We need a rod that joins the shoulder's drive housing to the guide at the far end of a robot's upper arm. The housing's face lies 28.5 mm from the shoulder axis and the guide's face 181 mm from it. Each has a reamed Ø9 socket, at least 10.6 mm deep. A Ø3 spring pin crosses each socket 6.5 mm behind its face; the two pins are at right angles to each other.

A second rod runs parallel, 50 mm away, and is fitted loosely, so this one sets the position of both ends. A Ø30 motor lies midway between them. If the hand is blocked sideways, the pair must carry 16.9 N m of bending, about half of it each. Indoor use, ten a year.

The distance between faces is 152.5 mm, so that is the length between the rod's shoulders. Drawn Ø10 bar of 7075-T6 needs no work on its outside and stays 5 mm clear of the motor.

A tenon is turned on each end, 10 mm long, which leaves at least 0.6 mm in the socket so the shoulder always seats first. At Ø8.98 it has only 0.02 mm of play, because this rod locates the guide. The weak place is the tenon's root: 8,450 N mm / 71 mm³ = 119 MPa, against a yield near 500.

The pins only keep the tenons in and stop them turning. Their Ø3 holes are drilled in a jig, 6.5 mm from each shoulder and square to each other, so they meet the holes in the sockets. The tips are chamfered 0.5 mm to enter easily.

The model, in build123d:

```python
"""Long arm rod."""

import math
from build123d import *

PITCH = {2: 0.4, 2.5: 0.45, 3: 0.5, 4: 0.7, 5: 0.8, 6: 1, 8: 1.25}
POINT = math.tan(math.radians(20))
CASE_FRONT = 28.5
ROD_D, TENON_D, TENON_L = 10, 9, 10
TENON_PLAY = 0.02
ROD_PIN_D = 3
ROD_PIN_AT = 6.5
HEAD_Z = (181, 194)
X, Y, Z = Vector(1, 0, 0), Vector(0, 1, 0), Vector(0, 0, 1)
CUT = Mode.SUBTRACT


def frame(origin, z, x=None):
    return Plane(origin, x_dir=x, z_dir=z).location


def revolved(profile):
    """A solid about Z from (radius, z) corners."""
    return Solid.revolve(Face(Wire.make_polygon([(r, 0, z) for r, z in profile])), 360, Axis.Z)


def turn(profile):
    """The turned body of a piece."""
    add(revolved(profile))


def hole(at, way, d, depth, kind="drill", through=False, sink=0, bore=None, pitch=None, point=POINT):
    """A drilled, reamed or tapped hole. sink: the mouth of a 90 degree countersink; bore: a counterbore's diameter and depth."""
    r = d / 2
    corners = [(0, 0), (sink / 2, 0), (r, sink / 2 - r)] if sink else [(0, 0), (bore[0] / 2, 0), (bore[0] / 2, bore[1]), (r, bore[1])] if bore else [(0, 0), (r, 0)]
    corners.append((r, depth))
    if kind == "tap" and not through:
        pitch = pitch or PITCH[d]
        r, depth = r - pitch / 2, depth + 2 * pitch
        corners += [(r, depth - 2 * pitch), (r, depth)]
    corners.append((0, depth if through else depth + r * point))
    add(revolved(corners).moved(frame(at, way)), mode=CUT)


def rod(start, end, far_pin=None, play=TENON_PLAY):
    """Runs along Z from the face of its socket at start; with far_pin, the way of a second cross pin, it has a tenon at end too."""
    r, t = ROD_D / 2, (TENON_D - play) / 2
    far = [(r, end), (t, end), (t, end + TENON_L - 0.5), (t - 0.5, end + TENON_L), (0, end + TENON_L)] if far_pin else [(r, end - 0.5), (r - 0.5, end), (0, end)]
    turn([(0, start - TENON_L), (t - 0.5, start - TENON_L), (t, start - TENON_L + 0.5), (t, start), (r, start), *far])
    hole((0, t, start - ROD_PIN_AT), -Y, ROD_PIN_D, TENON_D, through=True)
    if far_pin:
        hole(far_pin * t + Z * (end + ROD_PIN_AT), -far_pin, ROD_PIN_D, TENON_D, through=True)


start = CASE_FRONT
end = HEAD_Z[0]
far_pin = X
play = TENON_PLAY

with BuildPart() as part:
    rod(start, end, far_pin, play)

result = part.part
```
